An exoskeleton's passive ankle needs a block that links two crossed hinges and passes 830 N in a step, in mud and rain. With the pitch axis as datum, an 8 mm pin runs across there in a fork 16.2 mm wide whose stop face lies 10 mm above, and a second 8 mm pin runs fore and aft 28 mm below, in a base with a 20.2 mm gap and a floor 8 mm under that pin; both turn in flanged bronze bushes of 10 mm outside diameter, 6 mm length and 1 mm flange. Pitch must end at 41° toes up and 25° toes down and roll at 36° each way, and the block must hold the pin that the ankle's torsion spring pushes on, a hardened and ground 4 mm dowel, parallel to the lower pin and 15 mm above it; we need 100 a year.

Separate stop screws would need room that this ankle doesn't have, so the block's own corners do the stopping. Milling suits that: each corner is a plain sloped face, cut from four sides of a 7075 block.

With the bush flanges and 0.1 mm of play on each side, the body comes out 14 mm wide in the fork and 18 mm long in the base. The head's slopes are tilted by 8°, the middle of the pitch range, so that 33° each way from there gives the two unequal limits. The foot's slopes are symmetrical for 36° of roll.

The load passes down between the bores, where the dowel's hole leaves 10 mm of the width: 830 / (10 × 18) = 4.6 MPa. Two bushes in each bore give 830 / (8 × 12) = 8.6 MPa on the bronze.

The dowel's hole is 3.98 mm for a press fit and passes through solid metal between the two bores. Tumbling and anodising finish the block, with the bores masked.

The part in build123d (millimetres):

```python
"""Ankle cross."""

import math
from build123d import *

ANKLE_Z, ROLL_Z = 84, 56
PITCH_MID = 8
PITCH_SWING = 33
ROLL_SWING = 36
ANKLE_PIN = 8
FORK_GAP = 10
CROSS_W = 14
CROSS_R = 9
ROLL_GAP = 8
ANKLE_SPRING_R = 15
CUT, UP = Mode.SUBTRACT, (Align.CENTER, Align.CENTER, Align.MIN)
PRESSED = {3: 2.98, 4: 3.98, 5: 4.98, 10: 9.98}  # undersize holes, for pins that must sit tight


def sin(a):
    return math.sin(math.radians(a))


def cos(a):
    return math.cos(math.radians(a))


CENTRE = [(0, 0)]


def outline(*points, mode=Mode.ADD):
    """A polygon through the points, whichever way round they run."""
    area = sum(a[0] * b[1] - b[0] * a[1] for a, b in zip(points, points[1:] + points[:1]))
    Polygon(*(points if area > 0 else points[::-1]), align=None, mode=mode)


def bore(points, d, z0, z1, lead=0, on=Plane.XY, mode=CUT):
    """Holes from their mouth at z0 to z1, with a lead-in chamfer or countersink."""
    with Locations(*[on.location * Pos(x, y, z0) * Rot(180 * (z1 < z0), 0, 0) for x, y in points]):
        Cylinder(d / 2, abs(z1 - z0), align=UP, mode=mode)
        if lead:
            Cone(d / 2 + lead, d / 2, lead, align=UP, mode=mode)


def stop_corner(half, gap, swing):
    """Height over its pin of a lug's corner that meets a face at gap when the lug has swung that far."""
    return (gap - half * sin(swing)) / cos(swing)


drop = ROLL_Z - ANKLE_Z
with BuildPart() as part:
    with BuildSketch(Plane.YZ):  # the corners of head and foot are the stops
        corner = stop_corner(CROSS_R, FORK_GAP, PITCH_SWING)
        tilted = [(y * cos(PITCH_MID) - z * sin(PITCH_MID), y * sin(PITCH_MID) + z * cos(PITCH_MID)) for y, z in ((CROSS_R, corner), (3, 9.2), (-3, 9.2), (-CROSS_R, corner))]
        outline((-CROSS_R, drop - 8), (CROSS_R, drop - 8), (CROSS_R, 2), *tilted, (-CROSS_R, -8))
    extrude(amount=CROSS_W / 2, both=True)
    with BuildSketch(Plane.XZ):
        corner = drop - stop_corner(CROSS_W / 2, ROLL_GAP, ROLL_SWING)
        outline((-CROSS_W / 2, 20), (-CROSS_W / 2, corner), (-2.5, drop - 7.2), (2.5, drop - 7.2), (CROSS_W / 2, corner), (CROSS_W / 2, 20))
    extrude(amount=20, both=True, mode=Mode.INTERSECT)
    bore(CENTRE, ANKLE_PIN + 2, -10, 10, on=Plane.YZ)
    bore([(0, drop)], ANKLE_PIN + 2, -10, 10, on=Plane.XZ)
    bore([(0, drop + ANKLE_SPRING_R)], PRESSED[4], -10, 10, on=Plane.XZ)  # for the spring's pin

result = part.part
```
